- Job: close the service opening on top of a welding robot's connector box, and come off when a fitter needs to reach the plugs.
- Datum: the robot's vertical axis, x forward, y left; heights count from the box's flat top face.
- Opening: x −241 to −191, y −86 to 86.
- Fixing points in the face: four M5 threads at x −251 and −187, y ±96.
- Also in the face: a reamed 6 mm hole at x −185, y 0, for setting the housing's turning axis to zero. The lid may cover it, and then comes off for that job too.
- Face available: x −260 to −177, y ±105.
- A housing turns beside and above the box. Its side has a radius of 174 mm, but 176.3 mm at the lid's height under its front bulge, which swings past the box near the ends of its travel. Further out its underside is 9 mm above the face, but for one low corner under the bulge: this is 4 mm above the face at a radius of 177 mm, 5.4 mm at 179 mm, and back at 9 mm by 182 mm. Screw heads are 5 mm high and must pass too.
- Load: none but handling. Spatter and grinding dust fall on it.
- 1,000 a year.

The turning housing sets the height. A 2 mm sheet and a 5 mm screw head make 7 mm, which leaves 2 mm under the 9 mm overhang. The low corner passes over bare sheet only, 5.4 − 2 = 3.4 mm above it, since the screw heads lie beyond a radius of 205 mm. A cast or dished lid would use that up and gain nothing, since the lid carries no load.

It is therefore a flat blank of DC01 steel, laser-cut and powder coated, with no tool to pay for. Steel stands up to spatter where a plastic lid would melt.

The blank is 80 × 208 mm with 4 mm corners. It overlaps the opening by 18 mm at the rear and the sides and by 12 mm at the front, enough to seat on the face all round. Its front edge is at x −179, 5 mm clear of the round part of the housing's side and 2.7 mm clear of it under the bulge. Four 5.5 mm holes match the threads, each 8 mm from the edges.

The part in FreeCAD (millimetres):

```python
"""Base lid."""

import FreeCAD as App
import Part
from FreeCAD import Vector

CLEARANCE = {3: 3.4, 4: 4.5, 5: 5.5, 6: 6.6, 8: 9, 10: 11, 16: 18}  # ISO 273 medium, but for M16, where it gives 17.5


def grid(us, vs):
    return [(u, v) for u in us for v in vs]


LID_SPAN, SHEET = (-259, -179, -104, 104), 2
LID_BOLTS = 5, grid((-251, -187), (-96, 96))  # M, points

u0, u1, v0, v1 = LID_SPAN
thick = SHEET

part = Part.makeBox(u1 - u0, v1 - v0, thick, Vector(u0, v0, 0))
corners = [e for e in part.Edges if e.BoundBox.ZLength > thick / 2]
part = part.makeFillet(4, corners)

m, points = LID_BOLTS
holes = [Part.makeCylinder(CLEARANCE[m] / 2, thick + 2, Vector(u, v, -1)) for u, v in points]

result = part.cut(holes)
Part.show(result)
```
